Each road wheel of a tracked robot hangs on an arm that swings between two frame plates. The arm needs a fixed journal to turn on.

- The frame plates' inner faces are 64 mm apart. An M10 bolt runs through both and is fully tightened.
- The arm is 63.6 mm wide over its two flanged acetal bushes.
- The bushes have a nominal bore of 20 mm and are 11.5 mm long. Pressing them into the arm closes the bore by about 0.1 mm.
- The arm swings through 24 degrees and must stay free when the bolt is tight.
- Load on the pivot: about 1 kN in a jolt.
- Mud and water, with no regular greasing.
- 1,200 a year.

The bolt must be tight and the arm free, so a steel sleeve takes the clamping force between the plates. At 64 mm long it leaves the 63.6 mm arm 0.4 mm of end play.

The outside is 19.75 mm. Once the pressed bushes have closed in, about 0.14 mm of running play is left. A full 20 mm sleeve would not go in. The load is light for acetal: 1,000 N over two lengths of 11.5 mm gives 2.2 MPa.

The bore is 10.2 mm, an easy fit on the M10 bolt, and leaves a wall of nearly 5 mm. The part is turned from free-cutting steel bar and parted off, with 0.3 mm chamfers that lead it into the bushes. Zinc plating keeps rust off the running surface.

The model, in CadQuery:

```python
"""Frame spacer."""

import cadquery as cq

PIVOT_FIT = 0.25
FRAME_LANE = 32
PIVOT_D = 20

outside = PIVOT_D - PIVOT_FIT
bore = 10.2
length = 2 * FRAME_LANE

result = (
    cq.Workplane("XY")
    .circle(outside / 2)
    .circle(bore / 2)
    .extrude(length)
    .faces("<Z or >Z")
    .edges()
    .chamfer(0.3)
)
```
